A cast box on a robot's lift holds valves and a circuit board, and needs a lid that technicians can take off. Seen from the front, with the lift column's centre line and the box's mid-height as datum, the rim's outer edge runs from -208 to +140.3 mm across and ±246.3 mm in height. M4 threads lie at -196 and +135.5 mm across, each at ±90 mm height, and at -150 and +90 mm across, each at ±241.5 mm height. On the -208 mm side two arm supports are bolted flat against the box and stand 33 mm forward of the rim, so the lid comes off right beside them. It carries no load, in cleanroom air. Forty are needed a year.

The lid is a flat cover, so I cut it from 3.04 mm 5052 sheet by laser and powder coat it. Bends would add nothing: the rim supports it all round.

Three edges are flush with the casting. The fourth stops at -207.5 mm, half a millimetre short of the supports' faces, so the lid can be drawn straight out beside them without scraping paint into the cleanroom.

Eight 4.5 mm holes match the threads, two along each side. Their half millimetre of play takes up the difference between a laser-cut sheet and a drilled casting. The corners have a 4 mm radius.

The model, in CadQuery:

```python
"""Box lid."""

from math import radians, tan
import cadquery as cq

SIDES = (-1, 1)

CLEARANCE = {3: 3.4, 4: 4.5, 5: 5.5, 6: 6.6, 8: 9, 10: 11, 12: 13.5, 16: 17.5}
LID = 3.04
DRAFT = 1
STOCK = 3
BOX_DEPTH = 208
BOX_FRONT = -208
BOX_BACK = 144
BOX_HALF = 250
BOX_LID_SCREWS = [
    *[(y, side * 90) for y in (BOX_FRONT + 12, BOX_BACK - 8.5) for side in SIDES],
    *[(y, side * (BOX_HALF - 8.5)) for y in (-150, 90) for side in SIDES],
]

lean = (BOX_DEPTH + STOCK) * tan(radians(DRAFT))
front, back = BOX_FRONT + 0.5, BOX_BACK - lean

screw_holes = (
    cq.Workplane("YZ")
    .pushPoints(BOX_LID_SCREWS)
    .circle(CLEARANCE[4] / 2)
    .extrude(LID)
)

result = (
    cq.Workplane("YZ")
    .moveTo((front + back) / 2, 0)
    .rect(back - front, 2 * (BOX_HALF - lean))
    .extrude(LID)
    .edges("|X")
    .fillet(4)
    .cut(screw_holes)
)
```
